Inside a fermenter's relief valve, this part closes the gas outlet until pressure or a finger lifts it. Heights are from the housing's lower mouth.

- Housing: 6.4 mm mouth, straight for 1.5 mm, then 45° out to 8 mm at 2.3 mm, then a 9 mm chamber.
- O-ring on this part: 3.5 mm inside, 1.8 mm cord.
- Spring: 8 mm outside, 6.6 mm inside, from 4.75 mm up to the cap's end at 17 mm.
- Cap: 5 mm guide hole from 17 to 27 mm, then an open slot.
- It lifts 3 mm, then stops against the cap.
- A pull ring of 1.6 x 2.4 mm section hangs in its top, above the slot's floor at 27 mm.
- Finger pull up to 30 N.
- Damp gas, beer foam.
- 10,000 a year.

From the bottom up, the stem first seals, then carries the spring, then stops, then takes the ring.

A 6 mm nose and a groove with a 3.6 mm root hold the O-ring at the seat. An 8 mm disc above it takes the spring at 4.75 mm. The 6 mm shank centres the spring and ends at 14 mm, 3 mm below the cap. This shoulder cannot enter the 5 mm hole, so it ends the lift there.

From there a 4.6 mm rod runs through the guide with 0.2 mm play all round, up to 32 mm. The 3 mm cross hole at 29.5 mm passes the ring's section, at most 2.9 mm over its corners, and stays 1 mm above the slot's floor. Beside the hole 3.9 mm² of steel is left, so 30 N gives 8 MPa.

It is 304 stainless, cold headed, with the groove turned and the eye drilled, then passivated.

The part in FreeCAD (millimetres):

```python
"""Relief stem."""

import FreeCAD as App
import Part
from FreeCAD import Vector

POST_H = 31
FLANGE_Z = 14
VALVE_LIFT = 3
NOSE_D = 6
NOSE_L = 0.75
NOSE_GROOVE_D = 3.6
NOSE_GROOVE_W = 2
DISC_D = 8
DISC_T = 2
GUIDE_D = 6
HOUSING_HEAD_H = 6
CAP_SHANK_L = 8
STEM_D, STEM_EYE_D, STEM_EYE_Z, STEM_END = 4.6, 3, 10.5, 2.5
DISC_Z = NOSE_L + NOSE_GROOVE_W + DISC_T  # from a valve's nose to its spring
SPRING_L = POST_H - FLANGE_Z - DISC_Z
HOUSING_L = CAP_SHANK_L - HOUSING_HEAD_H + SPRING_L + DISC_Z
STEM_L = HOUSING_L + STEM_EYE_Z + STEM_END


def section(points):
    """Half of a round piece's section, from (radius, height) corners."""
    corners = [Vector(r, 0, z) for r, z in points]
    return Part.Face(Part.makePolygon(corners + corners[:1]))


def valve_outline(shank, grooved=True):
    """Nose at z = 0, seal groove, spring disc, then the shank's corners."""
    nose, root, disc = NOSE_D / 2, NOSE_GROOVE_D / 2, NOSE_L + NOSE_GROOVE_W
    neck = [(nose, NOSE_L), (root, NOSE_L), (root, disc)] if grooved else [(nose, disc)]
    return [(0, 0), (nose, 0), *neck, (DISC_D / 2, disc), (DISC_D / 2, DISC_Z), (GUIDE_D / 2, DISC_Z), *shank]


STEM_STOP = DISC_Z + SPRING_L - VALVE_LIFT  # this shoulder meets the cap
STEM_SHANK = [(GUIDE_D / 2, STEM_STOP), (STEM_D / 2, STEM_STOP), (STEM_D / 2, STEM_L - 0.4), (STEM_D / 2 - 0.4, STEM_L), (0, STEM_L)]

stem = section(valve_outline(STEM_SHANK)).revolve(Vector(0, 0, 0), Vector(0, 0, 1), 360)
eye = Part.makeCylinder(
    STEM_EYE_D / 2,
    DISC_D,
    Vector(0, -DISC_D / 2, STEM_L - STEM_END),
    Vector(0, 1, 0),
)

result = stem.cut(eye)
Part.show(result)
```
